- One side of a steered wheel fork on a self-driving camera pedestal. It holds one axle bearing and the wheel's gearmotor.
- Datum: axle centre, on the face toward the wheel.
- Bearing 6003 (17 x 35 x 10 mm), entered from the wheel side.
- The fork's top plate is 76 mm wide and rests 153 mm above the axle.
- The gearmotor lies on the wheel side, 111.4 mm above the axle: 32 x 3 mm pilot, 12 mm shaft, four M5 threads on a 44 mm circle at 45°.
- A toothed belt outside joins shaft and axle. It must be tensioned by moving the motor 1 mm each way, and pulls up to 470 N.
- A belt cover is held at two points on the centre line, 45 and 72 mm up.
- Side force at the axle: 150 N.
- Dry studio, 30 a year.

The part is a flat plate with precise seats on one face, so it is milled from 12 mm 6061, with outline, seats and slots in one set-up.

The thickness follows from the bearing: a 10 mm deep press seat, then a 2 mm lip with a 31 mm hole that stops the outer ring.

Four 6 mm slots let the M5 motor screws shift 1 mm each way along the belt. The pilot's recess is 34 mm wide for the same reason, so the screws hold the motor and the pilot does not.

The plate is 76 mm wide at the top and tapers to a 28 mm radius round the bearing. The side force bends it most near the motor: 150 N × 111 mm = 17 N m. Even if the recess's whole width is ignored, 42 x 12 mm remains, and the stress stays under 20 MPa.

Two M6 threads in the top edge, 48 mm apart, take the top plate. Two M4 threads take the cover.

The model, in CadQuery:

```python
"""Drive cheek."""

import math
import cadquery as cq

PITCH = {3: 0.5, 4: 0.7, 5: 0.8, 6: 1, 8: 1.25}
PRESS = 0.02  # what a bearing seat is under, and half of it a journal over, its ring
BELT_SET = 1  # a motor shifts so far each way, to tension its belt
LEAD_IN = 0.5
WHEEL_D = 150
AXLE_Z = WHEEL_D / 2
AXLE_BEARING = (17, 35, 10)  # 6003
CHEEK_T = 12
CHEEK_W = 76
CHEEK_NOSE_R = 28
CHEEK_SCREW_Y = 24
CROWN_Z = 226
REBATE = 2
CHEEK_H = CROWN_Z + REBATE - AXLE_Z
WHEEL_BELT_CENTRES = 111.4
WHEEL_GUARD_Y = (45, 72)
GEARHEAD_PILOT = 32
GEARHEAD_PCD = 44
GEARHEAD_SLOT_W = 6
MOTOR_SHAFT_D = 12
SERVO_PILOT_H = 3


def both(size):
    return (-size, size)


GEARHEAD_HOLES = [(x, y) for x in both(GEARHEAD_PCD / math.sqrt(8)) for y in both(GEARHEAD_PCD / math.sqrt(8))]


def tapped_hole(origin, m, depth):
    """A blind thread down the y axis, drilled three pitches deeper, to the point of a 118 degree drill."""
    drill_r = (m - PITCH[m]) / 2
    drilled = depth + 3 * PITCH[m]
    return (
        cq.Workplane("XY", origin=origin)
        .polyline([
            (0, 0),
            (m / 2, 0),
            (m / 2, -depth),
            (drill_r, -depth),
            (drill_r, -drilled),
            (0, -drilled - drill_r * math.tan(math.radians(31))),
        ])
        .close()
        .revolve(360, (0, 0), (0, 1))
    )


def cheek():
    """A fork cheek under its inner face, about the axle; y is up."""
    half = CHEEK_W / 2
    body = (
        cq.Workplane("XY")
        .moveTo(-CHEEK_NOSE_R, 0)
        .lineTo(-half, WHEEL_D / 2)
        .lineTo(-half, CHEEK_H)
        .lineTo(half, CHEEK_H)
        .lineTo(half, WHEEL_D / 2)
        .lineTo(CHEEK_NOSE_R, 0)
        .threePointArc((0, -CHEEK_NOSE_R), (-CHEEK_NOSE_R, 0))
        .close()
        .extrude(-CHEEK_T)
        # the bearing's press seat, with its lead-in
        .pushPoints([(0, 0)])
        .cboreHole(AXLE_BEARING[1] - 4, AXLE_BEARING[1] - PRESS, AXLE_BEARING[2])
        .faces(">Z")
        .edges(cq.selectors.RadiusNthSelector(0))
        .chamfer(LEAD_IN)
    )
    for x in both(CHEEK_SCREW_Y):
        body = body.cut(tapped_hole((x, CHEEK_H, -CHEEK_T / 2), 6, 15))
    return body


def make_drive_cheek():
    return (
        cheek()
        .pushPoints([(0, WHEEL_BELT_CENTRES)])
        .cboreHole(MOTOR_SHAFT_D + 8, GEARHEAD_PILOT + 2 * BELT_SET, SERVO_PILOT_H + 0.5)
        .pushPoints([(x, WHEEL_BELT_CENTRES + y) for x, y in GEARHEAD_HOLES])
        .slot2D(2 * BELT_SET + GEARHEAD_SLOT_W, GEARHEAD_SLOT_W, 90)
        .cutBlind(-CHEEK_T)
        .pushPoints([(0, y) for y in WHEEL_GUARD_Y])
        .hole(4)
    )


result = make_drive_cheek()
```
